- Five of these, end to end at a pitch of 2,060 mm, carry a cable chain and two fixed cables along a 10 m stand. 100 a year.
- Datum: middle of the length, front face. The chain is 56 mm wide, its axis at 34 mm; two runs stack 69 mm high. The fixed cables lie behind it, at 90 and 102 mm. Between them stands a separate sheet steel guide, the chain's rear wall, with its face at 64 mm. Its foot lies on the tray's floor and shares the tray's screws and earth screws.
- Nothing may reach beyond 115 mm, where support plates begin.
- M5 screws from the stand's cross tubes at 77 mm back. Along the tray, by its place: −850, −37, 777; −470, −410, 403; −843, −30, 30, 843; −403, 410, 470; −777, 37, 850.
- The middle one also holds the chain's end (x = 128, ±12 from the chain's axis), a cord grip (x = −90, ±20.5) and a ramp (x = −740, ±20.5), all M5.
- Earth comes to the first tray by a lead, on an M5 screw at x = 65, 77 mm back, and must pass from tray to tray.

The screw positions differ for every place, and that decides the design. Five slots, each 90 × 5.5 mm, at −813, −437, 0, 437 and 813 mm catch all of them. So one tray fits anywhere and there is one drawing to stock. The middle tray's holes for chain, grip and ramp are cut in every tray for the same reason.

It is 1.9 mm DC01 sheet, laser-cut, folded twice and powder coated. The front wall is 50 mm high. It holds the lower run fully and the upper one by about 13 mm. The rear lip is 20 mm, enough to keep the cables in. The floor is 113 mm wide overall, 2 mm short of the support plates. Inside the front wall the chain has about 4 mm of play.

Each piece is 2,059 mm long, which leaves a 1 mm gap at each joint. Holes 29.5 mm from the ends take earth straps across the gaps, and one at x = 65 takes the earth lead. Powder coat insulates, so it must be masked off round these three holes, 15 mm wide on both faces.

The ramp's holes are 6.6 mm wide for an M5 screw, so that a plastic ramp can grow.

CAD program (build123d, mm):

```python
"""Tray."""

from itertools import pairwise
from build123d import *

SIDES = (-1, 1)
CLEAR = {3: 3.4, 4: 4.5, 5: 5.5, 6: 6.6, 8: 9, 10: 11, 12: 13.5, 16: 17.5}
SHEET_TRAY = 1.9
SECTIONS = 4
SECTION_L = 2500
STAND_H = 750
STAND_UP = 100
STAND_L, STAND_TOP = SECTIONS * SECTION_L, STAND_UP + STAND_H
TRAY_L = 2060
TRAY_GAP = 1
TRAY_BACK = 100
TRAY_H = 50
TRAY_W, TRAY_LIP, TRAY_R, TRAY_SCREW_Y, TRAY_SLOTS, TRAY_SLOT_L = 113, 20, 4, 77, (-813, -437, 0, 437, 813), 90
TRAY_FLOOR = STAND_TOP + SHEET_TRAY
LINK_W = 56
CHAIN_BACK = 134
ANCHOR_H = 18
ANCHOR_SCREW = (32, 12)
CHAIN_FIXED = (5160, TRAY_FLOOR + ANCHOR_H)
GRIP_AT = 4910
RAMP_AT = 3980
RAMP_T = 15
RAMP_SCREW_X = 280
RAMP_Y = (LINK_W - RAMP_T) / 2
TRAY_BOND_X = 65
TRAY_STRAP_L = 60


def folded(line, thickness, radius=None):
    """The section of a sheet that lies left of a square-cornered line; the inside radius is one thickness unless given."""
    radius = radius or thickness
    ways = [(Vector(b) - Vector(a)).normalized() for a, b in pairwise(line)]
    lefts = [Vector(-way.Y, way.X) * thickness for way in ways]
    other = [Vector(p) + left for p, left in zip(line, [lefts[0], *(a + b for a, b in pairwise(lefts)), lefts[-1]])]
    with BuildSketch() as section:
        Polygon(*line, *other[::-1], align=None)
        for corner, across, (before, after) in zip(line[1:], other[1:], pairwise(ways)):
            inner, outer = (across, corner) if before.cross(after).Z > 0 else (corner, across)
            fillet(section.vertices().sort_by_distance(inner)[0], radius)
            fillet(section.vertices().sort_by_distance(outer)[0], radius + thickness)
    return section.sketch


TRAY_LINE = [(0, TRAY_H), (0, 0), (TRAY_W, 0), (TRAY_W, TRAY_LIP)]
TRAY_HALF = (TRAY_L - TRAY_GAP) / 2


def shared_openings():
    """In trays and guides alike: slots that meet the cross tubes under any of the five lengths, and holes for the earth screws."""
    with BuildSketch() as openings:
        with Locations(*[(x, TRAY_SCREW_Y) for x in TRAY_SLOTS]):
            SlotOverall(TRAY_SLOT_L, CLEAR[5])
        with Locations(*[(x, TRAY_SCREW_Y) for x in ((TRAY_STRAP_L - TRAY_L) / 2, TRAY_BOND_X, (TRAY_L - TRAY_STRAP_L) / 2)]):
            Circle(CLEAR[5] / 2)
    return openings.sketch


def tray_openings():
    """The tray also has holes for the chain's fixed end and its ramp; those at the ramp's foot are wide, to let the acetal grow."""
    with BuildSketch() as openings:
        add(shared_openings())
        for along, y, d in ((CHAIN_FIXED[0] - ANCHOR_SCREW[0], ANCHOR_SCREW[1], CLEAR[5]), (GRIP_AT, RAMP_Y, CLEAR[5]), (RAMP_AT + RAMP_SCREW_X, RAMP_Y, CLEAR[6])):
            with Locations(*[(along - STAND_L / 2, CHAIN_BACK - TRAY_BACK + side * y) for side in SIDES]):
                Circle(d / 2)
    return openings.sketch


with BuildPart() as tray:
    extrude(Plane.YZ * folded(TRAY_LINE, SHEET_TRAY, TRAY_R), TRAY_HALF, both=True)
    extrude(tray_openings(), SHEET_TRAY, mode=Mode.SUBTRACT)

result = tray.part
```
